Board for a forked optical reader and a cable socket, behind a stepper motor's rear bell.
- Datum: shaft axis, y up. The board's underside lies on the bell's posts.
- Posts: two, 6.9 mm across with M3 threads, at x = ±27, y = 0.
- Reader: two 1.98 mm pegs at x = ±4.7, y = -19.5 go through the board into reamed holes in the bell, and they alone set its position. Four leads at 2.54 mm pitch stand in a row at y = -23.
- Socket: six pins at 2 mm pitch, centred 25 mm from the axis at -42 degrees, in a row square to that radius.
- Line driver: on the board, wired between reader and socket. It turns the reader's A and B into A+, A-, B+ and B-.
- Shaft: a turning neck, 12 mm across, passes through the board's plane.
- Room: a round cover, 71 mm inside.
- 5 V supply. 10,000 a year.

The board holds the reader's wiring, but it must not decide where the reader stands. I use 1.6 mm FR4, etched, drilled and routed. The line driver is soldered to its surface, on the side of the reader away from the socket, and needs no holes.

The peg holes are 2.1 mm for 1.98 mm pegs, so the pegs find the bell's holes without being forced by the board. The screw holes are 3.2 mm and only clamp, provided that the reader is soldered on straight. The pegs' 0.12 mm of play over 9.4 mm would let it sit 0.7 degrees askew. That takes the screw holes 0.4 mm off the posts' threads, and the screws have only 0.1 mm of play a side. So reader and board must be soldered in a jig that holds the pegs and the screw holes in the bell's pattern.

The outline is a 66 mm circle, which leaves 2.5 mm to the cover all round. It is cut off 8 mm above the axis, since reader and socket both lie below, and the posts still have board around them. A slot 15 mm wide, open upward and ending in a half circle round the axis, gives the turning neck 1.5 mm of clearance.

Lead holes are 0.8 mm for the reader and 0.75 mm for the socket. The outline's corners are rounded by 1.5 mm.

The model, in CadQuery:

```python
"""Encoder board."""

import math
import cadquery as cq

BOARD_D, BOARD_T, BOARD_EDGE, BOARD_SLOT = 66, 1.6, 8, 15
POST_X = 27
READER_PINS_R = 23
DOWEL_X = 4.7
DOWEL_Y = -19.5
SOCKET_R, SOCKET_ANGLE = 25, -42


def polar(radius, angle):
    a = math.radians(angle)
    return (radius * math.cos(a), radius * math.sin(a), 0)


POSTS = [(side * POST_X, 0) for side in (-1, 1)]
DOWELS = [(side * DOWEL_X, DOWEL_Y) for side in (-1, 1)]

READER_PINS = [(k * 2.54, -READER_PINS_R) for k in (-1.5, -0.5, 0.5, 1.5)]
SOCKET_AT = cq.Location(polar(SOCKET_R, SOCKET_ANGLE), (0, 0, 1), SOCKET_ANGLE + 90)
SOCKET_PINS = [(SOCKET_AT * cq.Location((2 * k - 5, 0, 0))).toTuple()[0] for k in range(6)]
READER_HOLE, SOCKET_HOLE, BOARD_HOLE, DOWEL_HOLE = 0.8, 0.75, 3.2, 2.1


def board_blank():
    """A circle cut off above the axis, with a slot, open upward, round the shaft's turning neck."""
    r, neck = BOARD_D / 2, BOARD_SLOT / 2
    x = math.sqrt(r**2 - BOARD_EDGE**2)
    return (
        cq.Workplane("XY")
        .moveTo(neck, BOARD_EDGE)
        .lineTo(x, BOARD_EDGE)
        .threePointArc((0, -r), (-x, BOARD_EDGE))
        .lineTo(-neck, BOARD_EDGE)
        .lineTo(-neck, 0)
        .threePointArc((0, -neck), (neck, 0))
        .close()
        .extrude(BOARD_T)
        .edges("|Z and >Y")
        .fillet(1.5)
    )


board = board_blank()
for holes, d in ((POSTS, BOARD_HOLE), (DOWELS, DOWEL_HOLE), (READER_PINS, READER_HOLE), (SOCKET_PINS, SOCKET_HOLE)):
    board = board.cut(cq.Workplane("XY").pushPoints(holes).circle(d / 2).extrude(BOARD_T))

result = board
```
